- Job: one of four corner posts that carry a robot arm's base above the floor.
- It stands between a floor plate and a top plate, whose facing sides are 562 mm apart and close both its ends. Its centre is 374 mm from the machine's axis in both directions.
- Two brackets of 12.7 mm plate brace it to the top plate. They are welded to the two sides that face its neighbours, along the upper 260 mm, with their middle 30 mm in from the post's outer side.
- Room: stay inside the top plate's edge, 470 mm from the axis. Leave a way 540 mm wide between the posts for service from below. Keep clear of the nuts on M20 anchors at 490 mm from the axis one way and 515 mm the other.
- Load at the top in the hardest stop: 20 kN up or down, with 12 kN sideways in any direction.
- Dusty indoor hall.
- 1,200 a year.

The sideways load decides the section. With both ends held by the plates, 12 kN bends the post by 12 × 0.562 / 2 = 3.4 kN m. Square tube of 152.4 mm with a 6.35 mm wall takes this at about 27 MPa, even across its corners, and the 20 kN adds about 6. Mild steel is ample, and the low stress keeps the table stiff.

Tube needs only a saw cut at each end, and its flat sides take welded brackets easily. Centred at 374 mm, it reaches out to 450 mm and leaves 596 mm between neighbours.

Welding the plates on shuts the tube. A 6 mm hole through one wall, 60 mm above the foot, lets the hot air out. The post is painted with the finished table.

CAD program (CadQuery, mm):

```python
"""Leg. The origin is the middle of its foot, on the floor plate, and z is up."""

import cadquery as cq

TABLE_HEIGHT = 605
FLOOR_PLATE = (1030, 1080, 19.05)
TOP_THICK = 25.4
TOP_SEAT = 1.5
TOP_UNDER = TABLE_HEIGHT + TOP_SEAT - TOP_THICK
LEG = 152.4
LEG_WALL = 6.35
LEG_CORNER = 12.7
LEG_LENGTH = TOP_UNDER - FLOOR_PLATE[2]

LEG_VENT = cq.Workplane("XZ", origin=(0, -LEG / 2, 60)).circle(6 / 2).extrude(-(LEG_WALL + 1))
width = LEG
height = LEG
wall = LEG_WALL
corner = LEG_CORNER
length = LEG_LENGTH

bore = (
    cq.Workplane("XY")
    .rect(width - 2 * wall, height - 2 * wall)
    .extrude(length)
    .edges("|Z")
    .fillet(corner - wall)
)

tube = (
    cq.Workplane("XY")
    .rect(width, height)
    .extrude(length)
    .edges("|Z")
    .fillet(corner)
    .cut(bore)
    .cut(LEG_VENT)
)

result = tube
```
